- Cross member at the top rear of an elevator's first moving stage; it ties the two sides together and carries the cord gear.
- Datum: the middle of the bar. The side plates' inner faces are 330.2 mm apart, and a separate aluminium plug, 45 mm long, sits in each end of the bar. The plug is tapped for two M5 screws from the side plate, 12.7 mm above and below the centreline, and is held by one M5 screw through the bar's upper side, 25.4 mm from the end.
- Two cord sheaves at 76.2 mm left and right, each on two M5 screws 25.4 mm apart. Each pulls down with up to 860 N, 38.7 mm ahead of the centreline.
- A cord anchor at 38.1 mm left, on two M5 screws 25.4 mm apart and 12.7 mm below the centreline.
- Two small cable brackets near the middle, with holes 12.7 mm apart.
- Stowed, a fixed bar lies 37.8 mm below the centreline.
- It rides on the lift, so mass counts. One a year.

Every hole asked for falls on a 12.7 mm grid, so I take 50.8 x 25.4 mm tube in 6061 with 1.6 mm walls, saw it to 330.2 mm and drill the full grid: 25 stations, three holes across each broad side and one through the narrow sides. Spare holes cost little stiffness and let a bracket move later.

The tube stands on edge, since the sheaves pull down. Each is 88.9 mm from its end, so the bending moment is at most 860 x 0.0889 = 76 N m. With the holes taken off, that gives about 31 MPa. The sheaves also twist the bar, because they hang in front of it, and a closed tube takes that at about 9 MPa where an open channel would wind up.

Its lower edge is 25.4 mm under the centreline and clears the fixed bar by 12.4 mm. The thin walls need support inside wherever a screw clamps through them.

The part in FreeCAD (millimetres):

```python
"""Rear bar of the first stage. x runs along it from one end, so the brief's datum lies at x = 165.1; y points up when it is fitted."""

import FreeCAD as App
import Part
from FreeCAD import Vector

GRID = 12.7  # hole pitch of all tubes
INCH = 2 * GRID
WIDE = 2 * INCH  # broad side of a tube
THIN_WALL = 1.6
HOLE = 5.2


def stations(first, last):
    return [first + k * GRID for k in range(int((last - first) / GRID + 1e-6) + 1)]


def grid(xs):
    return [(x, y) for x in xs for y in (-GRID, 0, GRID)]


def tube(length, wall, broad, narrow, width=WIDE):
    """A tube along x from 0, width along y and an inch along z. broad: holes (x, y) along z; narrow: holes (x) along y."""
    outer = Part.makeBox(length, width, INCH, Vector(0, -width / 2, -INCH / 2))
    inner = Part.makeBox(length, width - 2 * wall, INCH - 2 * wall, Vector(0, wall - width / 2, wall - INCH / 2))
    bar = outer.cut(inner)
    drills = [Part.makeCylinder(HOLE / 2, WIDE, Vector(x, y, -INCH)) for x, y in broad]
    bar = bar.cut(drills)
    drills = [Part.makeCylinder(HOLE / 2, 2 * WIDE, Vector(x, -WIDE, 0), Vector(0, 1, 0)) for x in narrow]
    return bar.cut(drills)


RAIL_PITCH = INCH + GRID
FIXED_Y = 15 * GRID
FIRST_Y = FIXED_Y - RAIL_PITCH
length = 2 * (FIRST_Y + GRID)
first = GRID
wall = THIN_WALL

xs = stations(first, length - GRID / 2)

result = tube(length, wall, grid(xs), xs)
Part.show(result)
```
